Above the upper bearing of a wafer polisher's head spindle, which turns at up to 200 rpm, a rubber lip seal keeps the grease in and needs a running surface that turns with the shaft. Heights count from the top of the bearing's inner ring, which is 71 mm across: the shaft's ground journal, 60.01 mm in diameter, reaches up to 14 mm, and an M60 × 2 lock nut bears at 15 mm and clamps the bearing rings through this part. The seal, 75 × 95 × 10 mm, already sits in the housing from 5 to 15 mm, with its lip at 6 to 7 mm, when the part is slid down through it; 25 are needed a year.

This ring does two jobs: the seal's lip rubs on it, and the lock nut's clamping force passes through it to the bearings.

For the lip I chose 17-4PH, turned from hollow bar and aged to harden it. The 75 mm land runs at π × 0.075 × 200 / 60 = 0.8 m/s. It is plunge ground, because a spiral left by turning could pump grease past the lip.

For the clamping, both ends are ground parallel, 15 mm apart; a wedge would tilt the bearing's inner ring.

The lower 5 mm is a cone that starts at 70 mm. It opens the lip as the sleeve comes down, and ends 1 mm short of where the lip runs. Its small end also stays within the inner ring's 71 mm, clear of the outer ring, which stands still.

The bore is 60.05 mm. It slides over thread and journal by hand, yet lets the land sit at most 0.02 mm off centre.

The model, in CadQuery:

```python
"""Spindle seal sleeve."""

import cadquery as cq

BEARINGS = {"7214": (70, 125, 24), "7012": (60, 95, 18), "6008": (40, 68, 15), "6004": (20, 42, 12)}
GREASE_SEALS, GREASE_ROOM = {"7214": (90, 125, 12), "7012": (75, 95, 10)}, 5  # at each spindle's dry end; spent grease gathers between bearing and seal
HUB_PLAY = 0.02
SEAL_LEAD = {90: 5, 85: 5, 75: 5, 70: 4, 48: 3.5, 25: 2.5}  # by seal land: a cone so long and so much smaller opens the lip, to ISO 6194
JOURNAL_PRESS = 0.01


def journal_d(size):
    """A k5 seat for the bearing's inner ring."""
    return BEARINGS[size][0] + JOURNAL_PRESS


def sleeve_long(size):
    return GREASE_ROOM + GREASE_SEALS[size][2]


size = "7012"

land = GREASE_SEALS[size][0]
lead = SEAL_LEAD[land]
long = sleeve_long(size)
bore = journal_d(size) + 2 * HUB_PLAY
edge = 0.3

sleeve = (
    cq.Workplane("XZ")
    .polyline([
        (bore / 2, 0),
        ((land - lead) / 2, 0),
        (land / 2, lead),
        (land / 2, long),
        (bore / 2, long),
    ])
    .close()
    .revolve(360, (0, 0, 0), (0, 1, 0))
)

# the square edges: both at the top, and the bore's at the bottom
sleeve = sleeve.faces(">Z").edges("%CIRCLE").chamfer(edge)
sleeve = sleeve.faces("<Z").edges("%CIRCLE").edges(cq.selectors.RadiusNthSelector(0)).chamfer(edge)

result = sleeve
```
